Low on each long side of a draining table, a rail ties two legs together and holds one end of every shelf slat. The legs are 40 mm square with facing sides 1,560 mm apart. A 5 mm hole in each, on the rail's centre line, lets argon into the rail, and the legs are welded shut last. From the rail's middle, nine hollow slats, 30 mm wide and 20 mm high, meet its inner face at 156 mm pitch, the outermost at ±624 mm, with their tops level with the rail's. A crate load of 750 N may stand close to one side, the shelf is hosed daily and must stay dry inside, and 300 rails are wanted a year.

A load close to one side puts nearly all its 750 N on one rail. At mid span that is 750 x 1,560 / 4 = 293 N·m. With 40 x 40 x 2 mm square tube, section modulus 3.54 cm³, the stress is 83 MPa, far enough below the yield of 304. The 40 mm size also sits flush with the legs.

The tube is sawn square to 1,560 mm and welded all round between the legs, which close its ends but for their argon holes.

The slats are welded on all round, and argon has to reach their insides. Nine 5 mm holes in the inner face, one for each slat, let it through. They sit 10 mm above the rail's centre line, because the slats are half as high as the rail and level with its top. Each slat then covers its hole.

CAD program (CadQuery, mm):

```python
"""Lower side rail."""

import cadquery as cq

FRAME_L = 1640
TUBE, TUBE_R = 40, 3
TUBE_WALL = 2
PURGE_D = 5  # argon passes from tube to tube through holes that the joints cover
INNER_L = FRAME_L - 2 * TUBE
SLAT_H = 20
SLATS = 9
SLAT_PITCH = INNER_L / (SLATS + 1)
SLAT_YS = [(i - (SLATS - 1) / 2) * SLAT_PITCH for i in range(SLATS)]
SLAT_UP = (TUBE - SLAT_H) / 2  # slats are flush with the top of the rails
LOWER_SIDE_HOLES = [(y, SLAT_UP) for y in SLAT_YS]
length = INNER_L
w = TUBE
h = TUBE
wall = TUBE_WALL
r = TUBE_R
holes = LOWER_SIDE_HOLES

bore = (
    cq.Workplane("YZ")
    .box(w - 2 * wall, h - 2 * wall, length)
    .edges("|X")
    .fillet(r - wall)
)
purge_holes = (
    cq.Workplane("XZ", origin=(0, w / 2, 0))
    .pushPoints(holes)
    .circle(PURGE_D / 2)
    .extrude(wall)
)

result = (
    cq.Workplane("YZ")
    .box(w, h, length)
    .edges("|X")
    .fillet(r)
    .cut(bore)
    .cut(purge_holes)
)
```
